A robot vacuum rests its nose on one swivelling roller. Design that roller for 300,000 robots a year.

- It turns on a fixed steel pin, 3 mm in diameter, whose axis is 12 mm above the floor.
- The caster's cheeks stand 22.8 mm apart at the pin. Round the pin there is room to a radius of 13 mm.
- It carries 10 N. When it strikes a sill it takes 29 N sideways to the pin.
- Speed 0.3 m/s, and it often swivels on the spot.
- It must not mark wood or tiles, and has to run without oil among hair, grit and water.

The roller runs dry on steel and must be tough, so I mould it in nylon. 29 N on the 3 mm pin over the bore's bearing length of 10 mm is 1 MPa, easy at 240 rpm.

It is 22 mm wide, which leaves 0.8 mm between the cheeks in all. A plain cylinder of that width would scrub at both ends each time the caster swivels. So the tread is barrel shaped: 12 mm in radius at the middle and 10.3 mm at the ends. On a hard floor it touches near the middle.

A solid barrel would sink and cool slowly. I hollow it from both sides down to a 2.4 mm web, with a hub round the pin and a rim that thins to 1 mm at its ends. The bore is 3.2 mm in the middle and opens to 3.4 mm at both ends, where mould pins draw out. The gate sits on the hub, away from the tread.

CAD program (build123d, mm):

```python
"""Caster roller. Its axis stands along Z here, with the origin at its middle; in the robot it lies level, 12 above the floor."""

from math import hypot
from build123d import *

CASTER_ROLLER_R = 12
CASTER_ROLLER_W = 22
ADD = Mode.ADD
FRONT_VIEW = Plane.XZ


def outline(*steps):
    """A face through corners (x, y), rounded corners (x, y, radius) and arcs (x via, y via, x to, y to)."""
    with BuildSketch() as sketch:
        with BuildLine():
            at = steps[0][:2]
            for step in steps[1:]:
                to = step[2:] if len(step) == 4 else step[:2]
                ThreePointArc(at, step[:2], to) if len(step) == 4 else Line(at, to)
                at = to
            if hypot(at[0] - steps[0][0], at[1] - steps[0][1]) > 1e-6:
                Line(at, steps[0][:2])
        make_face()
        for x, y, r in (step for step in steps if len(step) == 3):
            fillet(sketch.vertices().sort_by_distance((x, y, 0))[0], r)
    return sketch.sketch


def spin(section, at=(0, 0), mode=ADD, start=180, sweep=360):
    """Revolves a section in radius and height about the upright through at; start counts from -Y."""
    revolve(Pos(*at) * Rot(0, 0, start - 90) * FRONT_VIEW.location * section, Axis((*at, 0), (0, 0, 1)), sweep, mode=mode)


r, half = CASTER_ROLLER_R, CASTER_ROLLER_W / 2
with BuildPart() as roller:
    spin(outline((1.6, -5), (1.7, -half), (3.4, -half), (3.7, -1.2), (r - 2.8, -1.2), (r - 2.7, -half), (r - 1.7, -half), (r, 0, r - 1.7, half), (r - 2.7, half), (r - 2.8, 1.2), (3.7, 1.2), (3.4, half), (1.7, half), (1.6, 5)))

result = roller.part
```
